- This is the cutting edge of a router bit for 16 mm grooves with a flat floor, up to 22 mm deep, in MDF, chipboard, wood and plastics.
- Datum: the front cutting corner, with x along the edge. The bit's axis lies 7.73 mm inward and 2.07 mm in front of the cutting face.
- It sits in a steel pocket: seat 1.6 mm behind the face, ledge 4.23 mm inward from the edge, front wall 0.4 mm ahead of the face. The pocket's inner corner turns outward on R4 from x = 23; the steel head ends at x = 26.
- The front wall's rim lies 4.13 mm from the edge and from x = 13.5 sweeps towards it on R40.
- Load: 200 N towards the seat, anywhere on the edge, at up to 27,500 rpm.
- The edge is ground in place and resharpened later; the wheel must not touch steel.
- 20,000 are needed a year.

Glue and grit call for tungsten carbide. It is pressed flat and sintered, which pays at 20,000 a year and wants a simple strip of even thickness.

The strip is 25 mm long, 3 mm more than the deepest groove. It is 4.13 mm wide, and its rear inner corner has R3.9, so 0.1 mm is left for silver braze at the ledge and the pocket's end. The blank's 1.8 mm thickness leaves the same gap at the seat and the front wall.

Grinding takes the face down to 1.5 mm but stops 0.3 mm short of the steel rim, along the sweep too. The heel left there keeps the wheel off the steel.

The face's place behind the axis already gives 15 degrees of rake. With 20 degrees of relief on the flank, a 55 degree wedge remains to take the knots. The front end is relieved by 10 degrees and dished by 3, so the corner leads and the floor comes out flat.

CAD program (build123d, mm):

```python
"""Tip. Origin at the cutting corner; the face lies in XY and the edge runs along X."""

from math import cos, radians
from build123d import *

CUT_D = 16
CUT_LEN = 25
HEAD_D = 14.1  # the lands limit the bite to 0.95; EN 847-1 allows 1.1 for hand feed
TIP_T = 1.5
BLANK_T = 1.8  # before the face is ground
HEEL_W = 0.3  # left unground along the flute's floor, so that the diamond wheel never meets steel
RAKE = 15
RELIEF = 20
END_RELIEF = 10
DISH = 3
WEDGE = 90 - RAKE - RELIEF
EDGE_Y = CUT_D / 2 * cos(radians(RAKE))
TIP_END = Plane.YZ.rotated((0, -END_RELIEF, -DISH))
FLOOR_Y = 3.6
RUNOUT_X = 13.5
RUNOUT_R = 40
TIP_W = EDGE_Y - FLOOR_Y
BRAZE = 0.1  # gap all round the tip's root
POCKET_X = 23
POCKET_R = 4


def sweep_outline(floor, end, radius):
    """Runs straight along a floor from the nose to end, then sweeps outward in an arc."""
    with BuildSketch() as outline:
        with Locations((end, -floor)):
            Rectangle(2 * end, HEAD_D, align=Align.MAX)
            Circle(radius, align=(Align.CENTER, Align.MAX))
    return outline.sketch


def tip_outline(stock=0):
    """A strip whose rear inner corner nests in the pocket's end; stock lies on the edge and the front."""
    with BuildSketch() as outline:
        with Locations((-stock, -stock)):
            Rectangle(CUT_LEN + stock, TIP_W + stock, align=Align.MIN)
        with Locations((0, EDGE_Y)):
            add(sweep_outline(FLOOR_Y, POCKET_X, POCKET_R - BRAZE), mode=Mode.INTERSECT)
    return outline.sketch


with BuildPart() as tip:
    with BuildSketch(Plane.XY.offset(-TIP_T)):
        add(tip_outline())
    extrude(amount=BLANK_T)

    # Face, ground as far as the heel
    with BuildSketch():
        with Locations((0, EDGE_Y)):
            add(sweep_outline(FLOOR_Y + HEEL_W, RUNOUT_X, RUNOUT_R - HEEL_W))
    extrude(amount=BLANK_T, mode=Mode.SUBTRACT)

    split(bisect_by=Plane.XY.rotated((-WEDGE, 0, 0)))  # relieved flank
    split(bisect_by=TIP_END)  # relieved, dished end

result = tip.part
```
